- First gear on each of two servo motors that drive a robot's wrist. One part must serve both.
- Motor: 4.5 Nm continuous, 13 Nm peak, up to 5,000 rpm, reversing. The shaft is 19 mm across and ends 60 mm from the mounting face, with a shoulder at 15 mm and a key 6 mm wide.
- Mating gear: module 2.5, 48 teeth, 10 mm wide, centres 83.75 mm apart. Its teeth lie 49 to 59 mm from the mounting face on one motor, and 63 to 73 mm on the other, where a 14 mm spacer may go on the shoulder.
- The motor is pulled with its pinion through an 80.6 mm opening.
- Runs in oil. No flank grinding is available.
- 3,000 a year.

The centre distance fixes 19 teeth, 52.5 mm over the tips, which passes the 80.6 mm opening.

At 4.5 Nm the teeth carry 190 N, or about 350 MPa of nominal contact pressure. Steel tempered to 30 HRC bears that, so there is no hardening after cutting to distort flanks that can't be ground. The order is turn, grind the bore, then hob on that bore.

The teeth are 12 mm wide, 1 mm more than the mating gear on each side, which takes up its end play. A 33 mm hub, 32 mm across, sets them 48 to 60 mm from the motor's face, so that they end flush with the shaft.

On the second motor the same part sits on the spacer. Its teeth then overhang the shaft's end, but 31 mm of bore still grip. The bore is 0.02 mm under the shaft and goes on warm. The keyway runs right through, and leaves 3.8 mm of hub above it.

CAD program (FreeCAD, mm):

```python
"""Wrist motor pinion. z = 0 is the hub's end, 15 mm from the motor's mounting face, or 29 mm with the spacer."""

import math
import FreeCAD as App
import Part
from FreeCAD import Vector

TIGHT = 0.02  # interference of a gear's hub on a shaft under 20 mm


def polar(radius, angle):
    return radius * math.cos(math.radians(angle)), radius * math.sin(math.radians(angle))


GEARS_56A = (2.5, 19)  # motor pinion to idler: module, teeth
BACKLASH = 0.06
KEY = (6, 6, 3.5)  # DIN 6885: width, height, depth in the shaft


def spun(points, side=1):
    """A body of revolution about z, from corners (r, z). Its seam is on +x, or on -x if side is -1."""
    corners = [Vector(side * r, 0, z) for r, z in points]
    section = Part.Face(Part.makePolygon(corners + corners[:1]))
    return section.revolve(Vector(0, 0, 0), Vector(0, 0, 1), 360)


def half_tooth(module, teeth, radius, backlash):
    """Half the angle that an involute tooth takes up at this radius, in degrees."""
    involute = lambda angle: math.tan(angle) - angle
    base = module * teeth / 2 * math.cos(math.radians(20))
    return math.degrees((math.pi / 2 - backlash / module) / teeth + involute(math.radians(20)) - involute(math.acos(min(base / radius, 1))))


def toothed(module, teeth, start, end, backlash=BACKLASH):
    """An involute spur wheel, with a tooth on +x."""
    pitch = module * teeth / 2
    root, tip = pitch - 1.25 * module, pitch + module
    foot = max(root, pitch * math.cos(math.radians(20)))
    middle = 0.55 * foot + 0.45 * tip
    edges = []
    for k in range(teeth):
        at = lambda r, side, n=k: Vector(*polar(r, 360 * n / teeth + side * half_tooth(module, teeth, r, backlash)), start)
        if foot > root:
            edges.append(Part.makeLine(at(root, -1), at(foot, -1)))
        edges.append(Part.Arc(at(foot, -1), at(middle, -1), at(tip, -1)).toShape())
        edges.append(Part.makeLine(at(tip, -1), at(tip, 1)))
        edges.append(Part.Arc(at(tip, 1), at(middle, 1), at(foot, 1)).toShape())
        if foot > root:
            edges.append(Part.makeLine(at(foot, 1), at(root, 1)))
        edges.append(Part.makeLine(at(root, 1), at(root, -1, k + 1)))
    return Part.Face(Part.Wire(edges)).extrude(Vector(0, 0, end - start))


module, teeth = GEARS_56A
hub_d, hub_end = 32, 33
shaft = 19
width = 12
lead = 0.5  # chamfer on each edge

end = hub_end + width
hub_r = hub_d / 2
tip = module * (teeth + 2) / 2
bore_r = (shaft - TIGHT) / 2

# The chamfers at the tips run on past the teeth, whose flat tips bound the wheel
blank = spun([
    (0, 0), (hub_r - lead, 0), (hub_r, lead), (hub_r, hub_end),
    (tip - lead, hub_end), (tip + lead, hub_end + 2 * lead),
    (tip + lead, end - 2 * lead), (tip - lead, end), (0, end),
], side=-1)
wheel = blank.common(toothed(module, teeth, -1, end + 1))

bore = spun([
    (0, 0), (bore_r + lead, 0), (bore_r, lead),
    (bore_r, end - lead), (bore_r + lead, end), (0, end),
])
wheel = wheel.cut(bore)

key_width, key_height, key_depth = KEY
keyway_top = shaft / 2 - key_depth + key_height + 0.2
keyway = Part.makeBox(keyway_top, key_width, end, Vector(0, -key_width / 2, 0))
wheel = wheel.cut(keyway)

result = wheel.removeSplitter()
Part.show(result)
```
